When a small toy backs into something, a springy tail wire moves forward. This part is the fixed contact that it must touch.
- The tail wire is stainless spring steel, 0.2 mm across, and runs crosswise, its centre 1.4 mm below the underside of a 0.6 mm circuit board.
- The board has two 0.5 mm holes for this part, centred 0.7 mm ahead of the wire's centre and 0.9 mm behind it.
- Contact must close after 0.3 to 0.5 mm of forward movement. It must also close if the wire is dragged rearward, within 0.8 mm.
- The wire may bounce up or down by 0.5 mm without getting past the contact.
- The tail wire is already soldered at both ends when this part is fitted from below.
- The contact must stay put when the wire is pushed hard against it, and take solder well.
- It carries only a signal current, indoors. 500,000 a year are needed.

A plain U round the tail wire catches it in both directions, and it can be put on from below after the wire is fixed. Its two legs pass up through the board and are soldered there.

It is bent from 0.4 mm phosphor bronze, nickel plated, which conducts well. Nickel alone takes solder poorly, as mild flux doesn't clear its oxide, so the part needs about 5 µm of tin over the nickel. Twice the wire's diameter makes it 16 times stiffer in section. With bronze's lower modulus about nine times remains, so the tail wire gives way and the contact does not.

The legs are 1.6 mm apart, centre to centre. Set off the middle, they leave 0.4 mm ahead of the wire and 0.6 mm behind it. The forward gap is the one that works the toy, so a gauge sets it when soldering.

The bend's inside lies 0.7 mm below the wire, and the board closes the top, so the wire can't escape. The straight legs are 2.6 mm long and stand 0.4 mm proud of the board for the solder.

The part in build123d (millimetres):

```python
"""Rear contact, drawn in its place in the toy.

The origin is the centre of the toy's middle axle; z points up and -y forward. The board's underside is at z = 10.6, the tail wire's centre at z = 9.2.
"""

from build123d import *

BOARD_Z = 10.6
BOARD_T = 0.6
FEELER_D = 0.2
FEELER_PROUD = 0.4
FEELER_TOP = BOARD_Z + BOARD_T + FEELER_PROUD
TAIL_Y = 23.7  # of the tail wire's centre, where it passes through the contact
STAPLE_D, STAPLE_R, STAPLE_X, STAPLE_GAP, STAPLE_Z = 0.4, 0.8, -3.8, 0.4, 9  # the rear contact, a U round the tail wire; the gap ahead of the wire is set in the soldering jig, and closes at a light touch
STAPLE_Y = TAIL_Y - FEELER_D / 2 - STAPLE_GAP - STAPLE_D / 2  # of its front leg


def wire_path(start, heading, toward, moves):
    """The centre line of a formed wire."""
    at, heading, toward, edges = Vector(start), Vector(heading), Vector(toward), []
    for word, size, *radius in moves:
        if word == "TURN":
            toward = toward.rotate(Axis((0, 0, 0), heading), size)
            continue
        if word == "FEED":
            edges.append(Edge.make_line(at, at + heading * size))
        else:
            centre, axis = at + toward * radius[0], Axis((0, 0, 0), heading.cross(toward))
            edges.append(Edge.make_three_point_arc(*[centre + (at - centre).rotate(axis, angle) for angle in (0, size / 2, size)]))
            heading, toward = heading.rotate(axis, size), toward.rotate(axis, size)
        at = edges[-1] @ 1
    return Wire(edges)


def staple_form():
    leg = ("FEED", FEELER_TOP - STAPLE_Z)
    return (STAPLE_X, STAPLE_Y, FEELER_TOP), (0, 0, -1), (0, 1, 0), [leg, ("BEND", 180, STAPLE_R), leg]


path = wire_path(*staple_form())
d = STAPLE_D

with BuildPart() as wire:
    with BuildSketch(Plane(path @ 0, z_dir=path % 0)):
        Circle(d / 2)
    sweep(path=path)

result = wire.part
```
